The right-hand upright of a tote carrier's lift mast stands on this foot, which bolts to a pad on the chassis. Measure from the pad's 8 mm dowel, backward and outward. The pad runs from 27 mm ahead to 181 mm behind and 37 mm to each side. It has M10 threads 24 mm to each side, in rows at 0 and 118 mm. The upright, a 60 × 40 mm channel, covers 24 to 84 mm back, from 31 mm inward to 9 mm outward; a 5 mm gusset follows to 152 mm. A rubber end stop with an M6 stud sits 54 mm back and 40 mm inward, and takes up to 1,050 N downward. The mast loads the foot with 65 N m fore and aft and with up to 1,850 N down or 300 N up, and is set plumb with shims of 0.2 to 1 mm, which are 44 mm wide and lie only under the two screw rows. Production is 300 a year.

Welding pulls a foot out of square, and over a 2.3 m mast a small error shows. So the foot is laser-cut from 12 mm S235 and faced underneath after welding, square to the upright, down to 9.5 mm. With a usual 0.5 mm shim the joint is 10 mm thick.

The plate is 172 × 74 mm, as wide as the pad and within its length. Its four 11 mm holes put the screws ahead of and behind the upright. The rear row then holds 65 N m with about 500 N, at a lever of 132 mm from the front edge.

The dowel hole is 8.3 mm, not a fit: the dowel finds the place, and the mast can still lean a little while it is shimmed.

A tongue, 44 mm wide, reaches 22 mm inward to carry the end stop in an M6 thread. The stop's middle is only 3 mm beyond the pad, so its blow hardly tips the foot. But it lands between the shims, where the plate bridges 74 mm: 1,050 N would bend even half the plate's width to only 34 MPa, far below the 235 MPa of S235.

The model, in CadQuery:

```python
"""Mast foot. x runs backward and y outward from the carrier's middle, so the dowel is at (212, 183); the foot's top is z = 0."""

import cadquery as cq

SIDES = (-1, 1)
CLEAR = {3: 3.4, 4: 4.5, 5: 5.5, 6: 6.6, 8: 9, 10: 11}  # clearance holes
PLATE = 10
MAST_SHIM_T = 0.5
PAD_Y = (146, 220)
PAD_MIDDLE = sum(PAD_Y) / 2
MAST_ROWS_X = (212, 330)
MAST_BOLT_Y = 24
DOWEL_D = 8
MAST_BOLTS, MAST_DOWEL = [(x, PAD_MIDDLE + e * MAST_BOLT_Y) for x in MAST_ROWS_X for e in SIDES], (MAST_ROWS_X[0], PAD_MIDDLE)
DOWEL_SLIP = DOWEL_D + 0.3
MAST_X = 266
FOOT_T = PLATE - MAST_SHIM_T
BUFFER_Y = 143


thickness = FOOT_T

foot = (
    cq.Workplane("XY")
    .polyline([
        (198, PAD_Y[0]),
        (MAST_X - 22, PAD_Y[0]),
        (MAST_X - 22, BUFFER_Y - 19),  # carries the lower buffer
        (MAST_X + 22, BUFFER_Y - 19),
        (MAST_X + 22, PAD_Y[0]),
        (370, PAD_Y[0]),
        (370, PAD_Y[1]),
        (198, PAD_Y[1]),
    ])
    .close()
    .extrude(-thickness)
    .edges("|Z")
    .fillet(5)
)

foot = (
    foot.faces(">Z")
    .workplane(origin=(0, 0, 0))
    .pushPoints(MAST_BOLTS)
    .hole(CLEAR[10])
    .pushPoints([MAST_DOWEL])
    .hole(DOWEL_SLIP)
    .pushPoints([(MAST_X, BUFFER_Y)])
    .hole(6)  # M6
)

result = foot
```
